Please design the lower of two balance weights for the crank of a laboratory shaker. A larger one sits above the belt pulley, opposite the crank pin. This one goes under the pulley on the pin's side, so that the pair cancels both the shaking force and most of the rocking couple. It must give 3,670 g mm about the crank axis, centred about 6 mm below the pulley.

Datum is the crank axis and the pulley's underside, with y toward the pin. The pulley is 11 mm thick and has 4.3 mm holes at (±16, 16).

The weight runs round a fixed iron hub that is up to 31.6 mm across. Other hubs come to within 41.7 mm of the axis, and the deck lies 15 mm below the pulley. Top speed is 1,800 rpm, in a dry housing. Quantity: 2,000 a year.

The moment has to fit into a flat ring of space, so the material is steel and the shape a half ring. Metal beyond the diameter would count against it.

With radii of 18 and 39.5 mm and 12.7 mm of thickness, the sum is 2/3 × (39.5³ − 18³) × 12.7 × 0.00785 = 3,710 g mm. The two holes take off about 40. The weight clears the inner hub and the outer ones by about 2.2 mm, and the deck by 2.3.

It is laser cut from half-inch plate, which needs no machining of the outline, then drilled and tapped in a jig and zinc plated. The corners are rounded to 3 mm.

Both holes are threaded M4, because a 3.2 mm nut wouldn't fit above the deck. At 1,800 rpm the weight pulls with 0.00367 × 188.5² = 130 N, or 65 N on each screw. That is about 7 MPa in shear.

CAD program (CadQuery, mm):

```python
"""Lower counterweight.

Drawn with y away from the pin, and with z = 0 on its own underside, 12.7 mm
below the pulley's. To fit it, turn it 180 degrees about the crank axis.
"""

import cadquery as cq


def four(x, y, about=(0, 0)):
    return [(about[0] + i * x, about[1] + j * y) for j in (-1, 1) for i in (-1, 1)]


LOWER_WEIGHT = (18, 39.5)
WEIGHT_T = 12.7
WEIGHT_HOLES = four(16, 16)


def half_ring(inner, outer):
    return (
        cq.Workplane("XY")
        .moveTo(-outer, 0)
        .threePointArc((0, -outer), (outer, 0))
        .lineTo(inner, 0)
        .threePointArc((0, -inner), (-inner, 0))
        .close()
    )


radii = LOWER_WEIGHT

weight = (
    half_ring(*radii)
    .extrude(WEIGHT_T)
    .edges("|Z")
    .fillet(3)
    .faces(">Z")
    .workplane(origin=(0, 0, 0))
    .pushPoints(WEIGHT_HOLES[:2])
    .hole(2 * 2)
)

result = weight
```
